- Ties the two side walls of a tracked robot together near the nose, and gives buyers a low shelf for sensors and small boards with M3 screws.
- Walls: inner faces 138 mm apart, 2 mm thick.
- Each wall has two M3 clearance holes, 30 mm apart on a level line, 85 mm above the floor. The shelf's top face lies 7 mm above that line.
- The main deck starts 18 mm behind the rear holes and 29 mm above the shelf; leave a gap to it.
- When the robot turns on the spot, the floor pushes sideways on a front wheel with up to 19 N, if the load sits far forward.
- Dry, indoor use.
- Yearly need: 3,000.

A side push at the floor tries to fold the corner between shelf and wall: 19 N × 92 mm is about 1.7 N m. A flange turned down at each end, 58 mm long in 2 mm sheet, takes it at 1,750 / (58 × 2² / 6) = 45 MPa. Aluminium 5052-H32 bends well and is strong enough.

The flanges are 12 mm deep. With screws 7 mm below the top, an M3 nut turned with a flat upward reaches to 4.25 mm, just clear of the bend, which ends at 4 mm. The holes' edges are only 1.3 mm from the bend, so they are drilled after bending; cut in the flat, they would be pulled out of round.

The blank is laser cut, with 3.2 mm slots across the shelf for M3 screws. In front of the flanges the shelf runs on 8 mm and tapers. Its rear edge is 10 mm behind the last screws, which leaves 8 mm to the main deck.

CAD program (FreeCAD, mm):

```python
"""Front deck."""

import FreeCAD as App
import Part
from FreeCAD import Vector

SHEET = 2
BEND_R = 2
BEND_OUT = BEND_R + SHEET
M3_HOLE = 3.4
SLOT_W = 3.2
FRAME_IN = 69  # half the room between the side plates
FLANGE_SCREW_DEPTH = 7
FLANGE_DEPTH = 12
SIDES = {"left": -1, "right": 1}
FRONT_Z = 92  # top face
FRONT_X = (-104, -38)
FRONT_FLANGE_X = -96
FRONT_TIP_HALF = 62
FRONT_SCREWS = [(x, FRONT_Z - FLANGE_SCREW_DEPTH) for x in (-78, -48)]
FRONT_SLOTS = [*[(a, b, x) for x in (-87, -55) for a, b in ((-56.5, -8), (8, 56.5))], (-60, -26.5, -99.5), (-20, 20, -99.5), (26.5, 60, -99.5)]
FLANGE_R = 2


def slots(rows, width):
    """Slots given as (from, to, place), along y, through the sheet."""
    r = width / 2
    solids = []
    for start, end, at in rows:
        a = Vector(at - r, start + r, -SHEET)
        b = Vector(at + r, start + r, -SHEET)
        c = Vector(at + r, end - r, -SHEET)
        d = Vector(at - r, end - r, -SHEET)
        wire = Part.Wire([
            Part.Arc(a, Vector(at, start, -SHEET), b).toShape(),
            Part.LineSegment(b, c).toShape(),
            Part.Arc(c, Vector(at, end, -SHEET), d).toShape(),
            Part.LineSegment(d, a).toShape(),
        ])
        solids.append(Part.Face(wire).extrude(Vector(0, 0, SHEET)))
    return solids


def bend(x_from, x_to, y, z, side):
    """A quarter bend along x between a level sheet with its top at z and an upright one with its outer face at side * y."""
    length = x_to - x_from
    centre = Vector(x_from, side * (y - BEND_OUT), z - BEND_OUT)
    outer = Part.makeCylinder(BEND_OUT, length, centre, Vector(1, 0, 0))
    inner = Part.makeCylinder(BEND_R, length, centre, Vector(1, 0, 0))
    y_low = centre.y if side > 0 else centre.y - BEND_OUT
    quarter = Part.makeBox(length, BEND_OUT, BEND_OUT, Vector(x_from, y_low, centre.z))
    return outer.cut(inner).common(quarter)


def flange(x_from, x_to, side):
    """An end flange of a cross plate below its bend."""
    y_low = min(side * FRAME_IN, side * (FRAME_IN - SHEET))
    box = Part.makeBox(x_to - x_from, SHEET, FLANGE_DEPTH - BEND_OUT, Vector(x_from, y_low, -FLANGE_DEPTH))
    corners = [e for e in box.Edges
               if abs(e.CenterOfMass.z + FLANGE_DEPTH) < 1e-6 and abs(e.Length - SHEET) < 1e-6]
    return box.makeFillet(FLANGE_R, corners)


def cross_plate(deck, x_from, x_to, screws):
    """A deck with its top at z = 0 and a flange turned down at each end, to fit between the side plates."""
    parts = []
    for side in SIDES.values():
        parts.append(bend(x_from, x_to, FRAME_IN, 0, side))
        parts.append(flange(x_from, x_to, side))
    plate = deck.multiFuse(parts).removeSplitter()
    holes = [Part.makeCylinder(M3_HOLE / 2, 2 * FRAME_IN + 2, Vector(x, -FRAME_IN - 1, z), Vector(0, 1, 0))
             for x, z in screws]
    return plate.cut(holes)


FACE_HALF = FRAME_IN - BEND_OUT
FRONT_FLANGE = (FRONT_FLANGE_X, FRONT_X[1], [(x, z - FRONT_Z) for x, z in FRONT_SCREWS])


def both_halves(half):
    """Corners (x, y) of the +y half, followed by their mirror images."""
    return half + [(x, -y) for x, y in reversed(half) if y]


def front_deck():
    corners = both_halves([(FRONT_X[1], FACE_HALF), (FRONT_FLANGE_X, FACE_HALF), (FRONT_X[0], FRONT_TIP_HALF)])
    points = [Vector(x, y, -SHEET) for x, y in corners]
    deck = Part.Face(Part.makePolygon(points + points[:1])).extrude(Vector(0, 0, SHEET))
    tips = [e for e in deck.Edges
            if abs(e.CenterOfMass.x - FRONT_X[0]) < 1e-6 and abs(e.Length - SHEET) < 1e-6]
    return deck.makeFillet(FLANGE_R, tips).cut(slots(FRONT_SLOTS, SLOT_W))


result = cross_plate(front_deck(), *FRONT_FLANGE)
Part.show(result)
```
